- It joins a roll servo to the two steel walls of a robot's upper arm.
- Datum: roll axis, at the servo's mounting face; z up, y to the rear.
- Servo below: pilot 52 mm across and 3 mm high, eight M4 threads on a 70 mm circle, the first at 22.5° from x. Its 42 mm output rises to z 9.
- A stop lug turns with the output. It sweeps radii 31 to 37 mm, its underside at z 5.6, and must strike the heads of the two front screws only.
- Walls: 1.5 mm steel, joined to it for good, ending at z 3. Inner faces at x ±40.5 back to y 23.4, then at 45° to x ±21.9, y 42, then inward along y 42 to x ±8; bends 2.5 mm inside. A front cover starts at y −43.2.
- Load: 55 N m bending, 26 N m twist.
- 240 a year, dry rooms.

The lug passes at 5.6 mm, so the plate can't be thicker than that. I take 5 mm, which leaves 0.6 mm. Since thickness is capped and the steel walls are to be welded on, S355 is the natural choice, laser-cut.

Six servo screws are countersunk flush, so that the lug passes over them. The front two have plain holes, and their heads stand up as the joint's stops. Bending puts at most 4 × 55,000 / (8 × 70) = 390 N on a screw; a countersink 2.2 mm deep leaves 2.8 mm of steel under it.

The outline fills the space between the walls, with 2.5 mm radii in the rear corners to suit their bends. The walls end 2 mm below the plate's top, which makes an open corner for the weld; it is then ground flush. The 52.3 mm centre hole gives the pilot room after coating.

CAD program (CadQuery, mm):

```python
"""Top plate."""

import math
import cadquery as cq

CLEAR = {2: 2.4, 2.5: 2.9, 3: 3.4, 4: 4.5, 5: 5.5, 6: 6.6, 8: 9}
SUNK_HEAD = 2.24  # ISO 10642: head across, by thread diameter
# the roll servo
PILOT = 52
CASE_PCD = 70
CASE_M = 4
PILOT_PLAY = 0.3
COVER_T = 2
ARM_W = 84
ARM_T = 1.5
ARM_R = 2.5
ARM_FRONT = -45
ARM_BACK = 43.5
ARM_IN = ARM_W / 2 - ARM_T
TOP_T = 5
FACET_Y = 24
FACET_X = ARM_W / 2 - (ARM_BACK - FACET_Y)


def polar(r, angle):
    return r * math.cos(math.radians(angle)), r * math.sin(math.radians(angle))


def ring(pcd, count, start=0):
    return [polar(pcd / 2, start + k * 360 / count) for k in range(count)]


def symmetric(half):
    """The corners of a whole outline from those of its right half."""
    return [*half, *[(-x, y) for x, y in reversed(half)]]


CASE_HOLES = ring(CASE_PCD, 8, 22.5)
STOP_SCREWS = [(x, y) for x, y in CASE_HOLES if y < -0.4 * CASE_PCD]
FLUSH_SCREWS = [p for p in CASE_HOLES if p not in STOP_SCREWS]

inset, back = ARM_T * math.tan(math.pi / 8), ARM_BACK - ARM_T
plate = (
    cq.Workplane("XY")
    .polyline(symmetric([(ARM_IN, ARM_FRONT + COVER_T + 0.3), (ARM_IN, FACET_Y - inset), (FACET_X - inset, back)]))
    .close()
    .extrude(TOP_T)
    .edges("|Z and (not <Y)")
    .fillet(ARM_R)
    .edges("|Z and <Y")
    .fillet(1)
)

# Seat for the roll servo's case. Six screws lie flush; the heads of the front two are the joint's stops.
plate = (
    plate.faces(">Z")
    .workplane(origin=(0, 0, TOP_T))
    .hole(PILOT + PILOT_PLAY)
    .pushPoints(STOP_SCREWS)
    .hole(CLEAR[CASE_M])
    .pushPoints(FLUSH_SCREWS)
    .cskHole(CLEAR[CASE_M], SUNK_HEAD * CASE_M, 90)
)

result = plate
```
